We need the small pulley for the belt drive of a robot vacuum's brush roller.

Measure from the motor's mounting face. The shaft is 2.3 mm in diameter with a straight knurl and ends at 17 mm. The belt is a 2GT type of 2 mm pitch, 4 mm wide, and runs between 12.6 and 16.6 mm. The driven pulley has 32 teeth and already guides the belt on the side toward the motor. A gear pair of 14:36 follows it, and the roller must turn at about 1250 rpm with the motor at 7350. Screw heads reach up to 4.1 mm, and the gearbox cover begins at 17.6 mm.

A jammed roller takes 0.2 N m, which is 0.034 N m at the motor. The belt is slipped on sideways after the pulley is in place, with the motor moved inward. The gearbox is closed but not dust-tight. 100,000 a year.

The speeds ask for 5.88:1 overall. The gear pair gives 2.57, so the belt must give 2.29, and 32 / 2.29 is 14 teeth.

That makes a pulley 8.4 mm across. At a jam the belt pulls 0.034 N m / 4.46 mm = 7.6 N, little enough for moulded acetal, which also wears well against the belt. A turned metal pulley would cost more and gain nothing here.

The bore is 2.28 mm, a light press, and the shaft's knurl bites into it to carry the torque. Between bore and tooth grooves 2.3 mm of plastic remain.

The driven pulley guides the belt on the motor side, so I need only one flange, on the outer side: 11 mm across and 0.8 mm thick. It ends at 17.4 mm, just under the cover. The teeth start 2 mm before the belt, which gives the bore a longer grip. With one flange the part draws straight out of a two-part mould.

CAD program (CadQuery, mm):

```python
"""Motor pulley."""

import math
import cadquery as cq

PRESS = 0.02
SMALL_PULLEY = 14
BELT_PITCH = 2
BELT_Z = 12.6
BELT_W = 4
ROLLER_SHAFT = 2.3


def pulley_r(count):
    return count * BELT_PITCH / (2 * math.pi) - 0.25


def pulley(count, z0, z1):
    """The grooves of a 2GT belt."""
    r = pulley_r(count)
    return (
        cq.Workplane("XY", origin=(0, 0, z0))
        .circle(r)
        .extrude(z1 - z0)
        .polarArray(r - 0.15, 0, 360, count)
        .circle(1.2 / 2)
        .cutBlind(z1 - z0)
    )


flange = (
    cq.Workplane("XY", origin=(0, 0, BELT_Z + BELT_W))
    .circle(pulley_r(SMALL_PULLEY) + 2.6 / 2)
    .extrude(0.8)
)

result = (
    pulley(SMALL_PULLEY, BELT_Z - 2, BELT_Z + BELT_W)
    .union(flange)
    .faces(">Z")
    .workplane(origin=(0, 0, 0))
    .hole(ROLLER_SHAFT - PRESS)
)
```
